This stub axle takes torque from a mitre gear, passes some to a spur gear and turns a large crawler wheel. Stations are in mm from the vehicle's centre plane, outward.

- Mitre gear: bore 12, key 4 x 4 x 10, from 35.5 to 46; it goes on last, from inside, and must be retained
- Ball bearings 20 x 37 x 9: 46 to 55 and 66 to 75, both held by their housings, with 0.1 end float
- Spur gear: hexagon bore 21, from 55.5 to 63.5, fitted from the inner end
- Two sprung lip seals 20 x 30 x 7: 75.3 to 89.3, pushed on from the outer end
- Wheel spacer and hub: bore 15, from 91 to 127, with a 5 x 5 x 32 key centred at 108; an M6 screw and washer pull them inward

Torque is limited to 9.7 N m. The wheel, 210 across and centred at 154, carries 54 N and skids sideways in turns. Sewage and grit reach the outer seal. Quantity: 120 a year.

Lip seals need a hard, smooth track and sewage needs a stainless steel, so I choose 420: turned, milled, hardened, then ground on the journals.

The diameters step down from a 24.8 mm collar between the bearings. The collar stops the spur gear and the outer bearing, and its inner part is milled to the 21 mm hexagon. The gear slides over the 20 mm inner journal to reach it.

Outside, the journal ends in a cone that falls to 18.2 mm over 1.8 mm, so the seals climb on without damage. The wheel seat stops at 126.5, half a millimetre short of the hub, so the end screw clamps the hub and not the axle.

Inside, the 12 mm seat has a groove for a retaining ring, and a keyway that runs out through the end, for a square-ended key. Torsion there is 16 x 9700 / (π x 12³) = 29 MPa before the keyway's effect, which leaves ample margin.

CAD program (OpenSCAD, mm):

```openscad
// Drive axle.

$fn = 96;

EXTENDER_WEB = 127;
JOURNAL_D = 20;
SEAT_D = 15;
SEAT_X = 91;
AXLE_HEX = 21;
WHEEL_KEY = [5, 32];  // DIN 6885 A, width and length
WHEEL_KEY_X = 108;
AXLE_GRIP = 11.5;
PLAY = 0.03;
END_FLOAT = 0.1;  // of a shaft between two bearings that are both held by their housing
CONE_RISE = 0.9;  // DIN 3760: the cone over which the lip of a seal climbs onto its journal
CONE_L = 1.8;
HULL_HALF = 55;
GEAR_W = 8;
GEAR_POCKET = 9;
GEAR_X = HULL_HALF + (GEAR_POCKET - GEAR_W) / 2;
AXLE_BEARING = [20, 37, 9];
INNER_BEARING_X = 46;
OUTER_BEARING_X = 66;
MOTOR_X = 22;
MITRE_BORE = 12;
MITRE_FRONT = 13.5;
MITRE_KEY = [4, 10];
PITCH = [[2, 0.4], [2.5, 0.45], [3, 0.5], [4, 0.7], [5, 0.8], [6, 1], [8, 1.25]];
KEYWAY = [[3, 1.8], [4, 2.5], [5, 3]];  // DIN 6885: depth in the shaft
KEYWAY_R = 1.3;  // corners of a keyway for a square-ended key
eps = 0.01;

// A blind tapped hole: thread, run-out and the drill's point.
module tap(d, grip) {
    pitch = lookup(d, PITCH);
    thread = grip + 1.5 * pitch;
    drilled = thread + 1.6 * pitch;
    core = (d - pitch) / 2;
    rotate_extrude()
        polygon([
            [0, eps], [d / 2, eps], [d / 2, -thread], [core, -thread],
            [core, -drilled], [0, -drilled - core * tan(20)]
        ]);
}

// A closed keyway on the +x side of a shaft along z.
module shaft_keyway(d, station, key) {
    translate([d / 2 - lookup(key[0], KEYWAY), 0, station])
        rotate([0, 90, 0])
            linear_extrude(key[0])
                hull()
                    for (side = [-1, 1])
                        translate([side * (key[1] - key[0]) / 2, 0])
                            circle(d = key[0]);
}

// For a square-ended key, from its root out through the end of the shaft, which lies that way along z.
module open_keyway(d, root, way, key) {
    length = key[1] + 4 * KEYWAY_R + 2;
    translate([d / 2 - lookup(key[0], KEYWAY), 0, root + way * (length / 2 - KEYWAY_R)])
        rotate([0, 90, 0])
            linear_extrude(d)
                offset(r = KEYWAY_R)
                    square([length - 2 * KEYWAY_R, key[0] - 2 * KEYWAY_R], center = true);
}

// Mills a hexagon on a shaft along z.
module flats(across, z) {
    translate([0, 0, z[0] - eps])
        linear_extrude(z[1] - z[0] + eps)
            difference() {
                circle(across);
                circle(across / 2 / cos(30), $fn = 6);
            }
}

end = EXTENDER_WEB - 0.5;

hexagon = [INNER_BEARING_X + AXLE_BEARING[2], GEAR_X + GEAR_W + 0.2];
shoulder = OUTER_BEARING_X - END_FLOAT;
r = JOURNAL_D / 2;
collar = 12.4;
start = MOTOR_X + MITRE_FRONT;
seat = (MITRE_BORE - PLAY) / 2;
wheel_seat = (SEAT_D - PLAY) / 2;

difference() {
    rotate_extrude()
        polygon([
            // seat and DIN 471 groove for the mitre gear
            [0, start - 2.4],
            [seat - 0.4, start - 2.4], [seat, start - 2],
            [seat, start - 1.1], [5.75, start - 1.1],
            [5.75, start], [seat, start],
            [seat, INNER_BEARING_X],
            [r - 0.5, INNER_BEARING_X], [r, INNER_BEARING_X + 0.5],
            [r, hexagon[0]], [collar, hexagon[0]],
            [collar, shoulder - 0.3], [collar - 0.3, shoulder],
            [r, shoulder],
            [r, SEAT_X - CONE_L], [r - CONE_RISE, SEAT_X],
            [wheel_seat, SEAT_X],
            [wheel_seat, end - 0.5], [wheel_seat - 0.5, end],
            [0, end]
        ]);
    flats(AXLE_HEX - 2 * PLAY, hexagon);
    shaft_keyway(SEAT_D, WHEEL_KEY_X, WHEEL_KEY);
    open_keyway(MITRE_BORE, start + MITRE_KEY[1], -1, MITRE_KEY);
    translate([0, 0, end])
        tap(6, AXLE_GRIP);
}
```
